The eight keys on a motor drive's operator panel should be felt to work. We need the piece between caps and circuit board that closes the contacts and returns the caps.

Measure z from the board's front, x and y from the panel's centre. Keys and contact pads are at (±24.5, −14.5), (±24.5, −31.5), (±24.5, −48.5), (0, −33) and (0, −50). A carbon pill, 5 mm across and 0.5 mm thick, bridges each pair of pads.

At rest a cap's stem ends at z = 5.7 and its skirt, a ring 11.1 to 13.4 mm across, at z = 2.8. The stroke is 1.2 mm, and a harder push must land the skirt on this piece.

Screw posts 4.8 mm thick stand at (±12.5, −41), a 12 × 12 mm encoder at (0, −13). Pins press down to z = 0.85 at (±35, −23) and (±35, −40).

One per panel, 20,000 panels a year, in air up to 40 °C.

A dome under each key gives both the snap and the return, without separate springs. Its 0.5 mm web buckles under the push and springs back. I press all eight in one silicone mat, straight onto the carbon pills, so that pills and domes leave the mould as one piece. The feel is still to be tested.

Each dome is 6.0 mm high when free. The stem at 5.7 mm squeezes it by 0.3 mm, which holds the cap forwards. The pill then hangs 0.9 mm above its pads, and the last 0.3 mm of the stroke presses the contact home.

The base is 1 mm thick and reaches under every skirt, so a hard push lands on it after 1.8 mm. The four pins squeeze it by 0.15 mm and keep it on the board. Holes of 5 mm fit over the screw posts, and a notch clears the encoder.

Air under a sealed dome would resist the finger. Three grooves, 1 mm wide and 0.3 mm deep, let it out at the mat's edges.

The part in FreeCAD (millimetres):

```python
"""Key mat."""

import FreeCAD as App
import Part
from FreeCAD import Vector


def both(x, *ys):
    """Places left and right of the centre line."""
    return [(side * x, y) for y in ys for side in (-1, 1)]


RIM = 2.3
PAD_D = 18
PAD_SPLIT = 9
KEY_X = 24.5
DARK_KEYS, RUN_KEY, STOP_KEY = both(KEY_X, -14.5, -31.5) + [(0, -33), (0, -50)], *both(KEY_X, -48.5)
KEYS = DARK_KEYS + [RUN_KEY, STOP_KEY]
KNOB_Y = -13
KEY_STROKE = 1.2
MAT_T = 1
PILL_T = 0.5
PRELOAD = 0.3
OVERTRAVEL = 0.3
AIR_WAY = 0.3
PILL_Z = KEY_STROKE - OVERTRAVEL + PRELOAD  # the mat is drawn free
PAD_SCREWS = both(12.5, -41) + both(30, 52)


def rounds(places, d, start, end):
    """Round bosses or holes."""
    return [Part.makeCylinder(d / 2, end - start, Vector(x, y, start)) for x, y in places]


def blocks(places, w, h, start, end, r=0):
    """Rectangular pads or windows."""
    shapes = []
    for x, y in places:
        block = Part.makeBox(w, h, end - start, Vector(x - w / 2, y - h / 2, start))
        if r:
            block = block.makeFillet(r, [e for e in block.Edges if e.BoundBox.ZLength > 0.01])
        shapes.append(block)
    return shapes


FRONT_D = PAD_D - PAD_SPLIT
MAT_W, MAT_H, MAT_Y = 76, 52, -32.5

under, top = PILL_Z + PILL_T, FRONT_D - RIM - 1 + PRELOAD
profile = [(0, under), (3, under), (3, 2.4), (3.5, 2.4), (5, 0.8), (5, 0), (5.5, 0), (5.5, MAT_T), (3, 3.7), (2.7, top), (0, top)]
outline = Part.makePolygon([Vector(x, 0, z) for x, z in profile + profile[:1]])
dome = Part.Face(outline).revolve(Vector(0, 0, 0), Vector(0, 0, 1), 360)

mat = blocks([(0, MAT_Y)], MAT_W, MAT_H, 0, MAT_T, r=3)[0]
mat = mat.cut(
    blocks([(0, KNOB_Y)], 22, 20, 0, MAT_T, r=2)
    + rounds(PAD_SCREWS[:2], 5, 0, MAT_T)
    + rounds(KEYS, 11, 0, MAT_T)
)
mat = mat.multiFuse([dome.translated(Vector(x, y, 0)) for x, y in KEYS]).removeSplitter()
mat = mat.cut(blocks([(k * KEY_X, MAT_Y) for k in (-1, 0, 1)], 1, MAT_H, 0, AIR_WAY))  # the domes breathe through these

result = mat.removeSplitter()
Part.show(result)
```
